A small servo motor has to drive its first gear at 5:1. The motor shaft is 1.5 mm h6 and ends 3.4 mm above the motor's mounting face, which is the datum. The motor's own boss ends at 1.2 mm, and a fixed roof lies at 3.7 mm, where the space round the shaft is 4.6 mm across.

The mating wheel is moulded plastic with 50 teeth, module 0.3, 20° pressure angle and −0.4 module profile shift. Its axis is 9 mm away, and its teeth lie between 1.5 and 2.5 mm above the datum. At the pitch circle they are 0.06 mm thinner than that shift alone would make them, which gives the mesh all its backlash.

Torque reaches 2.6 mN m at stall, and free speed is 13,000 rpm on 4.8 V. The mesh is greased. The part must never slip on the shaft or come off. We build 300,000 servos a year, each with one.

Ten teeth give 5:1 against the 50-tooth wheel. I shift the profile by +0.4 module, which keeps the 9 mm centres and removes almost all the undercut that ten teeth would have at 20°.

The tip circle is 3.84 mm, inside the 4.6 mm space. The root circle is 2.49 mm, which leaves 0.5 mm of metal round the bore. That is little for a moulded part with a press fit, so I choose free-cutting brass, turned and drilled from bar, reamed, then hobbed on its bore so that teeth and bore run true.

The bore is 1.48 mm H6, so it grips the h6 shaft by 0.008 to 0.02 mm without a key or glue. A chamfer at one end starts it on the shaft. At 2 mm long it covers the 1 mm wheel and doubles the length of the grip.

CAD program (CadQuery, mm):

```python
"""Motor pinion, drawn upside down: z = 0 is its outer end, flush with the shaft's end 3.4 mm above the datum.
The chamfered end, z = 2, faces the motor and lies 1.4 mm above the datum."""

from math import acos, cos, pi, radians, sin, tan
import cadquery as cq

STAGES = [(0.3, 10, 50, 20), (0.3, 10, 50, 25), (0.4, 10, 35, 20), (0.5, 12, 32, 25)]
TOOTH_FORMS = [(0.4, 0.1, 1, 0.2), (0.2, 0.2, 1.1, 0.15), (0.4, 0.15, 1.05, 0.1), (0.1, -0.2, 0.9, 0.1)]
ROOT_ROOM = 0.25  # in modules, under the tips of the mate
PINION_H = 2
PINION_BORE = 1.48


def teeth(z, module, count, pressure_angle, shift, thicker, addendum, dedendum, first):
    """An involute spur gear at height z, with a tooth at the angle first, and round roots."""
    angle, pitch = radians(pressure_angle), module * count / 2
    base, tip, root = pitch * cos(angle), pitch + module * (addendum + shift), pitch - module * (dedendum - shift)
    involute = lambda a: tan(a) - a
    half = lambda r: (pi / 2 + 2 * shift * tan(angle) + thicker) / count + involute(angle) - involute(acos(min(base / r, 1)))
    low = max(base, root + 0.35 * module)
    radii = [low + (tip - low) * f for f in (0, 0.12, 0.35, 0.65, 1)]
    at = lambda r, a: (r * cos(a), r * sin(a))
    gear = cq.Workplane("XY", origin=(0, 0, z))
    for k in range(count):
        a, step = radians(first) + 2 * pi * k / count, 2 * pi / count
        gear = (
            gear.spline([at(r, a - half(r)) for r in radii])
            .threePointArc(at(tip, a), at(tip, a + half(tip)))
            .spline([at(r, a + half(r)) for r in reversed(radii)])
            .threePointArc(at(root, a + step / 2), at(low, a + step - half(low)))
        )
    return gear.close()


def pinion(z, stage, toward):
    """The pinion of a stage, with a tooth toward its wheel."""
    module, count, _, angle = STAGES[stage]
    shift, thicker, addendum, backlash = TOOTH_FORMS[stage]
    return teeth(z, module, count, angle, shift, thicker - backlash / 2, addendum, 1 + ROOT_ROOM, toward)


result = (
    pinion(0, 0, 0)
    .extrude(PINION_H)
    .faces(">Z")
    .workplane(origin=(0, 0, PINION_H))
    .cskHole(PINION_BORE, PINION_BORE + 2 * 0.2, 90)
)
```
